Above a server-aisle doorway, a panel of at most 6 kg closes and braces the gap between two posts 1,172 mm apart and two crossbars. Measured from the middle and down from the upper crossbar's top, M6 threads wait at ±167 and ±501 mm, 40 and 369.8 mm down, and at ±566 mm, 179.9 and 289.9 mm down, all seated in one plane 0.5 mm proud of the crossbars' and posts' faces. The lower crossbar's top is 389.8 mm down and may be lapped by 15 mm; the posts have 5 mm corners, end 0.8 mm below the upper crossbar's top, and carry other fixings from 599 mm out. Two panels, one on each face, share the upper crossbar's 80 mm width. A sideways push puts 240 N of shear on each side edge and 765 N along the bottom. When it is refitted on a standing frame, it must stay up while the screws are started. The two end screws of the top row also earth it, through toothed washers under their heads. 1,200 a year, with gaps under 3 mm.

The mass limit points to thin sheet: 1.2 mm DC01 comes to 4.8 kg, while 2 mm would be 8 kg. The sheet needs only one bend. The top edge folds over by 38 mm and rests on the upper crossbar, so the panel hangs by itself while the screws go in, and two panels fit back to back across the 80 mm.

At 1,182 mm wide it laps each post by 5 mm, just covering the round corner. Its 396 mm height laps the lower crossbar by 5 mm.

Twelve screws share the shear. The holes grow with distance from the top, where the panel is located: 7.5 mm along the top, 9 mm at the sides, and upright slots of 7.5 × 11.5 mm at the bottom, so that the frame's tolerances do not block a screw. It is laser cut, bent and powder coated, with a 12 mm pad masked on the outer face round each end hole of the top row, so that the toothed washers there bear on bare steel and earth the panel.

The model, in CadQuery:

```python
"""Endcap, lying on its outer face: x runs down from its own top, 1.2 mm above the upper crossbar's,
y across from the middle and z into the frame."""

import cadquery as cq

WIDTH, HEIGHT = 1332, 2427
TUBE, TUBE_R = 80, 5
CAP_T = 1.2  # the endcaps hang on the top crossbar by their flanges
SPAN = WIDTH - 2 * TUBE
LOWER_Z = 1996  # middle of the lower crossbar
TOP_Z = HEIGHT - CAP_T - TUBE / 2  # middle of the top crossbar
HEADER_Z = (LOWER_Z + TOP_Z) / 2
NUT_HEAD = 0.5
SEAT = TUBE / 2 + NUT_HEAD  # what is screwed to a tube bears on its nuts' heads
CAP_H, CAP_PITCH = 396, 334
CAP_W = SPAN + 2 * TUBE_R  # it laps the posts' round corners
CAP_FLANGE = 38
CAP_HOLE, CAP_SIDE_HOLE, CAP_SLOT = 7.5, 9, 11.5  # top, sides, bottom: they take up the frame's tolerances
CAP_X = [(i - 1.5) * CAP_PITCH for i in range(4)]
CAP_SIDE = (-55, 55)
CAP_INSET = 19.5  # the side and bottom threads are clinch nuts in brackets, this far from the bracket's back


def grid(xs, ys):
    return [(x, y) for x in xs for y in ys]


CAP_SIDE_X = SPAN / 2 - NUT_HEAD - CAP_INSET
CAP_TOP = grid([HEIGHT - TOP_Z], CAP_X)
CAP_SIDES = grid([HEIGHT - HEADER_Z + down for down in CAP_SIDE], [-CAP_SIDE_X, CAP_SIDE_X])
CAP_BOTTOM = grid([HEIGHT - (LOWER_Z + SEAT + CAP_INSET)], CAP_X)


def angle(t, width, leg, foot, corner):
    """Sheet bent at a radius of t: the leg's back lies on x = 0, the foot's underside on z = 0."""
    return (
        cq.Workplane("XZ")
        .moveTo(2 * t, 0)
        .lineTo(foot, 0)
        .lineTo(foot, t)
        .lineTo(2 * t, t)
        .tangentArcPoint((t, 2 * t), relative=False)
        .lineTo(t, leg)
        .lineTo(0, leg)
        .lineTo(0, 2 * t)
        .tangentArcPoint((2 * t, 0), relative=False)
        .close()
        .extrude(width / 2, both=True)
        .edges("|Z and >X")
        .fillet(corner)
        .edges("|X and >Z")
        .fillet(corner)
    )


cap = (
    angle(CAP_T, CAP_W, CAP_FLANGE, CAP_H, CAP_T)
    .copyWorkplane(cq.Workplane("XY"))
    .pushPoints(CAP_TOP)
    .circle(CAP_HOLE / 2)
    .cutBlind(CAP_T)
    .pushPoints(CAP_SIDES)
    .circle(CAP_SIDE_HOLE / 2)
    .cutBlind(CAP_T)
    .pushPoints(CAP_BOTTOM)
    .slot2D(CAP_SLOT, CAP_HOLE)
    .cutBlind(CAP_T)
)

result = cap
```
